- Small catch for the floor of a switch box's removable pan. One design serves three places, so 9,000 are needed a year.
- Heights are from the floor's upper face.
- Place 1: at ON a 3 mm thick claw has swung in sideways, its upper edge 11.5 mm and its lower edge 4.5 mm up. The catch must then stop the pan's front edge from coming down. A disc above the claw reaches down to 20.5 mm. The case's front wall is 14.8 mm in front of the claw.
- Place 2: as the pan goes up, the catch pushes a sprung strip sideways with 5 N. The strip is 11 mm wide, front to back, and flat from 17.7 mm up.
- Place 3: it holds a 1.5 mm rope, the pan's tether.
- The pan weighs 0.9 kg, so 9 N may hang on one catch.
- Indoors, dry.

Three jobs in one piece save two further blanks, and the loads are small. I cut it from 1.5 mm DC01 sheet by laser and fold it once. The 18 mm foot is spot welded to the pan, and both are powder coated together.

The upright is 18 mm wide and 18.5 mm high. That is 0.8 mm above the start of the strip's flat part and 2 mm below the disc.

An opening in its rear half is 12.5 mm high. It leaves an arm 6 mm deep and 9 mm long, which covers the 3 mm claw with room on both sides. The arm passes 1 mm above the claw, so at ON the pan's front edge can drop only 1 mm.

The opening runs past the bend into the foot, so only the half under the stem is folded. A 3 mm eye in the stem takes the 1.5 mm rope.

The part in CadQuery (millimetres):

```python
"""Pan hook."""

import cadquery as cq

SHEET = 1.5
FOOT_H = 3
SHAFT_Z = 48
CLAW_R = (32, 39)
PAN_HOOK_W, PAN_HOOK_H, TETHER_EYE = 18, 18.5, (-4.5, 14)

# Folded sheet; the inside radius is one thickness
hook = (
    cq.Workplane("XZ")
    .polyline([
        (-SHEET / 2, PAN_HOOK_H),
        (-SHEET / 2, 0),
        (PAN_HOOK_W, 0),
        (PAN_HOOK_W, SHEET),
        (SHEET / 2, SHEET),
        (SHEET / 2, PAN_HOOK_H),
    ])
    .close()
    .extrude(PAN_HOOK_W / 2, both=True)
)
hook = hook.edges("|Y").edges("<X and <Z").fillet(2 * SHEET)
hook = hook.edges("|Y").edges(cq.selectors.NearestToPointSelector((SHEET / 2, 0, SHEET))).fillet(SHEET)

notch_top = SHAFT_Z - CLAW_R[0] + 1 - FOOT_H - SHEET
notch = (
    cq.Workplane("YZ", origin=(-SHEET, 0, 0))
    .moveTo(0, -2)
    .rect(PAN_HOOK_W, notch_top + 2, centered=False)
    .extrude(4 + SHEET)
    .edges("|X")
    .fillet(1)
)
eye = cq.Workplane("YZ").moveTo(*TETHER_EYE).circle(3 / 2).extrude(SHEET, both=True)

result = hook.cut(notch).cut(eye)
```
